An upright XT60 battery socket on a drone's deck is unplugged with up to 60 N, and this part supports it from below and anchors its holder. The deck is 2.5 mm thick, and the datum is its underside below the socket's middle (y aft); a window 16.4 mm wide begins there at y = -5.2 and is open behind; the socket's base lies level with the deck's top, and its two live 4 mm solder cups, 7.2 mm apart, hang down to z = -3.9 with their leads coming from the front and circuit boards behind. Two M2 screws from the holder come down at (±10.6, -1) and reach z = -3.8, the cups are soldered with the part in place and carry 60 A, and 2,000 are needed a year.

Live joints, solder heat and 60 A ask for a stiff insulator that doesn't feed a flame: glass-filled, flame-retardant PA6, injection moulded.

A 15.9 x 9.9 mm block stands in the window with 0.25 mm of play at the front and sides, and its top carries the socket. Two 4.25 mm holes pass the cups.

Ears below the deck reach past the window to the screws. Each takes a 3 x 3 mm heat-set nut from below, under a 1 mm web, so unplugging pulls the nut against the web and the ear against the deck. Each screw carries 30 N. The deck backs the web up to its own 2.2 mm screw hole, so the nut squeezes a ring of 3.3 mm2 with about 9 MPa, which is little for this material. Plugging in pushes the seat down, and then the same webs rest on the nuts, which hang from the screws; 30 N on each would shear its 9.4 mm2 with about 3 MPa. The ears stop 0.6 mm clear of the cups.

Behind the cups a 1.3 mm skirt hangs down to z = -5, lower than their ends, and shields them from the boards. The front stays open for the leads.

The part in build123d (millimetres):

```python
"""Socket seat."""

from build123d import *

PLATE_T = 2.5
M2_HOLE = 2.2
CORNER_R = 1.1  # the block's corners, rounded like those that the router leaves in the deck's window
DRAFT = 0.6
SOCKET_PINS = 7.2
CUP_D = 4
SOCKET_WINDOW = (16.4, 10.4)
WINDOW_PLAY, NUT_EAR_D, NUT_EAR_X, NUT_EAR_WEB, HOLDER_NUT_D, HOLDER_NUT_L = 0.25, 7, 6.2, 1, 3, 3
SKIRT_W, SKIRT_T, SKIRT_H = 13.6, 1.3, 5  # covers the socket's cups from behind
HOLDER_SCREW_X = 10.6
HOLDER_SCREW_Y = -1
SIDES = (1, -1)

screws = [(x * HOLDER_SCREW_X, HOLDER_SCREW_Y) for x in SIDES]
with BuildPart() as seat:
    with BuildSketch():
        RectangleRounded(*[size - 2 * WINDOW_PLAY for size in SOCKET_WINDOW], CORNER_R)
    extrude(amount=PLATE_T, taper=DRAFT)
    with BuildSketch() as ears:
        with Locations((0, HOLDER_SCREW_Y)):
            SlotCenterToCenter(2 * HOLDER_SCREW_X, NUT_EAR_D)
        Rectangle(2 * NUT_EAR_X, 2 * NUT_EAR_D, mode=Mode.SUBTRACT)
        fillet([v for v in ears.vertices() if abs(v.X) < HOLDER_SCREW_X - 1], 0.6)
    extrude(amount=-NUT_EAR_WEB - HOLDER_NUT_L, taper=DRAFT)
    with BuildSketch(), Locations((0, (SOCKET_WINDOW[1] - SKIRT_T) / 2 - WINDOW_PLAY)):
        Rectangle(SKIRT_W, SKIRT_T)
    extrude(amount=-SKIRT_H, taper=DRAFT)
    with BuildSketch(Plane.XY.offset(-NUT_EAR_WEB)), Locations(*screws):
        Circle(HOLDER_NUT_D / 2)
    extrude(amount=-HOLDER_NUT_L, mode=Mode.SUBTRACT)
    with Locations(*screws):
        Hole(M2_HOLE / 2)
    with GridLocations(SOCKET_PINS, 0, 2, 1):
        Hole((CUP_D + WINDOW_PLAY) / 2)

result = seat.part
```
